The electronics chassis of a motion platform needs a lid that also serves as a shelf. Sixty a year, dry hall, black finish, nothing moving.

Datum: middle of the chassis; heights from its floor.

- Chassis: 420 wide (x), 620 long (y). Its side walls end in inward lips at height 310, with M5 threads at x = ±195, y = −270, 0 and 270.
- Two loose end panels, 2 mm thick, close the ends. Their upper M5 screws are at x = ±150, height 297, and must come off without the lid.
- On top: a 3.8 kg filter with M5 screws at (−142, −240) and (72, −240), and a fuse at (−84, −85) and (−26, −85). Two batteries, 7.6 kg together, are held by a strap at x = 67.5 and 132.5, y = −182 and 52. An earth lug sits at (−140, 30).
- Their cables enter through a bushing for a 40 mm hole near (−60, 0), made for 2 mm sheet.

Laser-cut and bent sheet suits 60 a year, since the holes can follow any change of equipment. The cable bushing asks for 2 mm, so I use 2 mm DC01 throughout.

The long sides lie flat on the chassis lips, so they need no bends. At each end a 25 mm lip turns down. It stiffens the edge and gives the end panels something to screw to, and a panel can come off while the lid stays on.

Sheet of 2 mm is too thin for a sound M5 thread. Nine 6.4 mm holes in the top and two in each lip therefore take press-in clinch nuts. With these, filter, fuse and strap can be screwed down from above without reaching inside.

Six 6.6 mm holes hold the lid itself, with play for the bends. The 40 mm cable hole lies at (−60, 0), between fuse and earth lug.

The part in CadQuery (millimetres):

```python
"""Chassis cover."""

import cadquery as cq

CLEAR = {3: 3.4, 4: 4.5, 5: 5.5, 6: 6.6, 8: 9, 10: 11, 12: 14, 16: 18}
BOX_W = 420
BOX_L = 620
BOX_H = 310
SHEET_T = 2
SHEET_R = 2
LIP = 25
LID_SCREWS = (-270, 0, 270)
END_SCREWS = (-150, 150)
END_SCREW_Z = 15
CLINCH_HOLE = 6.4
LID_Z = BOX_H + SHEET_T
LID_EARTH = (-140, 30)
FOOT_L = 14
GROMMET = (30, 40, 48, 43, 2.2)
FILTER = (200, 80, 75)
FILTER_AT = (-35, -240)
LID_GROMMET = (-60, 0)
BATTERY = (151, 98, 95)
BATTERY_AT = (100, -65)
STRAP_W = 95
STRAP_FOOT = 25
FUSE = (44, 24, 18)
FUSE_AT = (-55, -85)


def corners(length, width):
    return [(i * length / 2, j * width / 2) for i, j in ((1, 1), (-1, 1), (-1, -1), (1, -1))]


def shifted(points, by):
    return [(x + by[0], y + by[1]) for x, y in points]


def ears(size, at=(0, 0)):
    return shifted([(k * (size[0] + FOOT_L) / 2, 0) for k in (-1, 1)], at)


LID_PLACES = [(k * (BOX_W / 2 - LIP + 10), y) for k in (-1, 1) for y in LID_SCREWS]
STRAP_SCREWS = corners(STRAP_W - 30, 2 * BATTERY[1] + 2 * STRAP_FOOT - 12)

LID_EARS, STRAP_PLACES = ears(FILTER, FILTER_AT) + ears(FUSE, FUSE_AT), shifted(STRAP_SCREWS, BATTERY_AT)
LID_NUTS = LID_EARS + STRAP_PLACES + [LID_EARTH]

end = BOX_L / 2
inside = (
    cq.Workplane("XY", origin=(0, 0, LID_Z - LIP))
    .box(BOX_W, BOX_L - 2 * SHEET_T, LIP - SHEET_T, centered=(True, True, False))
    .edges("|X and >Z")
    .fillet(SHEET_R)
)
cover = (
    cq.Workplane("XY", origin=(0, 0, LID_Z - LIP))
    .box(BOX_W, BOX_L, LIP, centered=(True, True, False))
    .edges("|X and >Z")
    .fillet(SHEET_R + SHEET_T)
    .cut(inside)
)
cover = (
    cover.copyWorkplane(cq.Workplane("XY", origin=(0, 0, LID_Z)))
    .pushPoints(LID_PLACES)
    .hole(CLEAR[6], SHEET_T)
    .pushPoints(LID_NUTS)
    .hole(CLINCH_HOLE, SHEET_T)
    .pushPoints([LID_GROMMET])
    .hole(GROMMET[1], SHEET_T)
)
cover = (
    cover.copyWorkplane(cq.Workplane("XZ", origin=(0, -end, 0)))
    .pushPoints([(x, LID_Z - END_SCREW_Z) for x in END_SCREWS])
    .hole(CLINCH_HOLE, BOX_L)
)

result = cover
```
